A block on the side of a moving table ends its stroke by running against one of two bolts. Datum: x from the table's centreline, block side negative; y from the block's middle; z from the machine base.

The table's seat is a flat at x -24 with end walls 20.56 mm apart. These are 1 mm deep above z 32.5 and 0.7 mm below. Two M4 threads, 5.7 mm deep, lie at y ±5, z 33.5.

The bolts lie on x -40, z 29. Their faces are 60.5 mm apart and the travel must be 40 mm. Each strikes with a ring of 6.9 to 8.8 mm diameter: 281 N standing, about 850 N in a blow.

The body below reaches x -31 and z 25.5. A guard stands at x -45.5, and the customer's work lies above z 38. Screws go in from outside. 5,000 a year, indoors, damp air.

Hard blows on a small ring call for steel: 850 N on 23.4 mm² is 36 MPa. C45 flat bar, milled in two set-ups and nickel plated against rust, takes that unhardened.

The length follows from the travel: 60.5 - 40 = 20.5 mm. It also fits the seat with 0.06 mm to spare, so the end walls take the blow. After the block's 0.3 mm chamfer they touch over about 5.9 mm², which gives 145 MPa.

The blow also turns the block outward with 850 N × 16 mm = 13.6 N·m; the far M4 holds about 800 N of it.

The block reaches x -45, just enough to back the whole ring. It is stepped at x -32.5 to clear the body by 1 mm above and 1.5 mm beside. Two notches, 8 mm wide, sink the screw heads. They begin at z 29.5 and leave the face solid below and inboard; the thin outer prongs back only its upper outside part.

CAD program (build123d, mm):

```python
"""Stop block. Alike at both ends, with y from its middle; the screws' heads lie in two notches between three prongs."""

from build123d import *

SIDES = (1, -1)
LEAD_IN = 0.3
BLOCK_LENGTH = 20.5
BLOCK_SEAT_X, BLOCK_OUTER_X, BLOCK_BOTTOM = -24, -45, 22.5
BLOCK_TOP = 37.5
BLOCK_STEP_X, BLOCK_STEP_Z = -32.5, 26.5  # clears the body's lip
BLOCK_SCREW_PITCH = 10
BLOCK_SCREW_Z = 33.5
BLOCK_HOLE = 4.3  # ISO 273 fine
BLOCK_NOTCH, BLOCK_NOTCH_X = 8, -39.5
RIGHT = (1, 0, 0)
REAR = (0, 1, 0)


def facing(point, way):
    """A place whose z axis points that way."""
    return Plane(point, x_dir=REAR if way[0] else RIGHT, z_dir=way).location


def outline(corners):
    """A face through corners (u, v), or (u, v, radius) where they are rounded."""
    with BuildSketch() as sketch:
        with BuildLine():
            Polyline([corner[:2] for corner in corners], close=True)
        make_face()
        for u, v, radius in (corner for corner in corners if len(corner) == 3):
            fillet(sketch.vertices().sort_by_distance((u, v, 0))[0], radius)
    face = sketch.face()
    return face if face.normal_at().Z > 0 else -face


BLOCK_SCREW_Y = [s * BLOCK_SCREW_PITCH / 2 for s in SIDES]

with BuildPart() as block:
    with BuildSketch(Plane.XZ):
        add(outline([(BLOCK_SEAT_X, BLOCK_STEP_Z), (BLOCK_SEAT_X, BLOCK_TOP), (BLOCK_OUTER_X, BLOCK_TOP),
                     (BLOCK_OUTER_X, BLOCK_BOTTOM), (BLOCK_STEP_X, BLOCK_BOTTOM), (BLOCK_STEP_X, BLOCK_STEP_Z)]))
    extrude(amount=BLOCK_LENGTH / 2, both=True)
    chamfer(block.faces().sort_by(Axis.X)[-1].edges(), LEAD_IN)
    with BuildSketch(Plane.YZ.offset(BLOCK_NOTCH_X)):
        with Locations([(y, BLOCK_SCREW_Z + BLOCK_NOTCH / 2) for y in BLOCK_SCREW_Y]):
            SlotCenterToCenter(BLOCK_NOTCH, BLOCK_NOTCH, rotation=90)
    extrude(amount=BLOCK_OUTER_X - BLOCK_NOTCH_X, mode=Mode.SUBTRACT)
    with Locations([facing((BLOCK_SEAT_X, y, BLOCK_SCREW_Z), RIGHT) for y in BLOCK_SCREW_Y]):
        Hole(BLOCK_HOLE / 2)

result = block.part
```
